Please design the wheel for the 3.5:1 step of a servo gear train. Heights are from the gear deck, and the wheel's own axis is the datum. The driver is a hardened pinion 9 mm away: 10 teeth, module 0.4, profile shift +0.35, with teeth from z 6.8 to 10. Our wheel passes its torque to a coaxial hardened pinion of 12 teeth, module 0.5, shift +0.35, whose upper end, at z 10, may be turned down to 6.6 mm to carry it.

Space is tight. The output gear turns underneath with its top at z 7.65, its shaft leaves only 7.5 mm of radius on that side, and a fixed bush begins at z 10.15. At stall the wheel transmits 0.43 N m, 61 N at the teeth, in either direction. It runs in grease. Yearly need: 100,000.

A 3.5:1 step from 10 teeth gives 35 teeth at module 0.4. With a shift of -0.35 the centres stay at 9 mm and the tip circle is 14.5 mm, about 0.24 mm inside the radius limit.

Between the output gear and the bush there is room for a plain disc 2 mm wide, from z 8 to 10. That leaves 0.35 mm below. The load is 61 / (2 × 0.4) = 76 MPa before the tooth-form factor, which raises it several times. Brass would be marginal, so the wheel is 42CrMo4, hardened to 46 HRC.

It is turned, broached and hobbed before hardening. The middle is a toothed hole that fits over the lower pinion's turned-down teeth, so they act as the key. The press is only 0.02 mm, because a hardened wheel stretches less willingly than a soft one. A hole with straight sides would miss that: the pinion's teeth are curved, so the press would grow to 0.05 mm over the crests and 0.06 mm across each tooth, too much for hardened steel. The slots therefore have floors on a 6.58 mm circle, which keep the 0.02 mm, and flanks that follow the pinion's involute without press. A countersink on the lower face clears the corner where the pinion's full teeth begin.

The model, in CadQuery:

```python
"""Third wheel. Origin: on its axis, in the lower face, which lies 8 mm above the gear deck."""

from math import acos, cos, pi, radians, sin, tan
import cadquery as cq

SLIP = 0.05  # play at a locating lip, a pilot or a thrust face
ROOM = 0.2  # where sizes of several pieces add up


class Gear:
    def __init__(self, module, teeth, shift, z0, z1):
        self.module = module
        self.teeth = teeth
        self.shift = shift
        self.z0 = z0
        self.z1 = z1

    @property
    def pitch_d(self):
        return self.module * self.teeth

    @property
    def tip_d(self):
        return self.pitch_d + 2 * self.module * (1 + self.shift)

    @property
    def root_d(self):
        return self.tip_d - 4.5 * self.module

    @property
    def seat_d(self):
        """A pinion's teeth are turned down to this where they key its wheel."""
        return self.pitch_d + 1.2 * self.module

    @property
    def hole_d(self):
        """Across the inner teeth of the wheel that sits on this pinion."""
        return self.pitch_d - 0.5 * self.module

    @property
    def mouth_d(self):
        """The countersink of that wheel's hole, which clears the corner of the seat."""
        return self.seat_d + ROOM

    @property
    def width(self):
        return self.z1 - self.z0


PRESSURE_ANGLE, SHIFT, BACKLASH = 20, 0.35, 0.02
WHEEL_1 = Gear(0.3, 50, -SHIFT, 0.4, 1.4)
PINION_1 = Gear(0.3, 10, SHIFT, WHEEL_1.z0, 3.55)
PINION_2 = Gear(0.4, 10, SHIFT, 5, 10)
WHEEL_3 = Gear(0.4, 35, -SHIFT, 8, PINION_2.z1)
PINION_3 = Gear(0.5, 12, SHIFT, PINION_1.z1 + SLIP, WHEEL_3.z1)
KEYED_PRESS = {PINION_1: 0.04, PINION_2: 0.04, PINION_3: 0.02}  # of a pinion's crests in their wheel, with none on the flanks; the hardened wheel takes less than the brass ones
MOUTH_ANGLE = 120


def polar(radius, angle):
    return radius * cos(angle), radius * sin(angle)


def half_tooth(gear, diameter):
    """Half the angle that an involute tooth takes at a diameter."""
    alpha = radians(PRESSURE_ANGLE)
    there = acos(min(1, gear.pitch_d * cos(alpha) / diameter))
    thickness = gear.module * (pi / 2 + 2 * gear.shift * tan(alpha)) - BACKLASH
    return thickness / gear.pitch_d + tan(alpha) - alpha - tan(there) + there


def gear_plan(gear):
    """Involute teeth with rounded roots, the first on +X."""
    start = max(gear.root_d + 0.7 * gear.module, gear.pitch_d * cos(radians(PRESSURE_ANGLE)))
    flank = [start + (gear.tip_d - start) * (k / 4) ** 1.5 for k in range(5)]
    step, foot = 2 * pi / gear.teeth, half_tooth(gear, start)
    plan = cq.Workplane("XY").moveTo(*polar(start / 2, -foot))
    for a in (k * step for k in range(gear.teeth)):
        up, down = ([polar(d / 2, a + side * half_tooth(gear, d)) for d in flank] for side in (-1, 1))
        plan = (
            plan.spline(up[1:], includeCurrent=True)
            .threePointArc(polar(gear.tip_d / 2, a), down[-1])
            .spline(down[-2::-1], includeCurrent=True)
            .threePointArc(polar(gear.root_d / 2, a + step / 2), polar(start / 2, a + step - foot))
        )
    return plan.close()


def keyed_hole(pinion, depth):
    """The toothed hole that grips the crests of a pinion's turned-down teeth and follows their flanks."""
    seat = cq.Workplane("XY").circle((pinion.seat_d - KEYED_PRESS[pinion]) / 2).extrude(depth)
    bore = cq.Workplane("XY").circle(pinion.hole_d / 2).extrude(depth)
    return gear_plan(pinion).extrude(depth).intersect(seat).union(bore)


def mouth(pinion, z, way):
    """The countersink that leads a pinion into its wheel, from the face at z that looks up (way 1) or down."""
    r = pinion.mouth_d / 2
    return (
        cq.Workplane("XZ")
        .polyline([(0, z), (r, z), (0, z - way * r / tan(radians(MOUTH_ANGLE / 2)))])
        .close()
        .revolve(360, (0, 0, 0), (0, 1, 0))
    )


def flat_wheel(gear, keyed_to, way):
    return (
        gear_plan(gear)
        .extrude(gear.width)
        .cut(keyed_hole(keyed_to, gear.width))
        .cut(mouth(keyed_to, gear.width if way > 0 else 0, way))
    )


result = flat_wheel(WHEEL_3, PINION_3, way=-1)
```
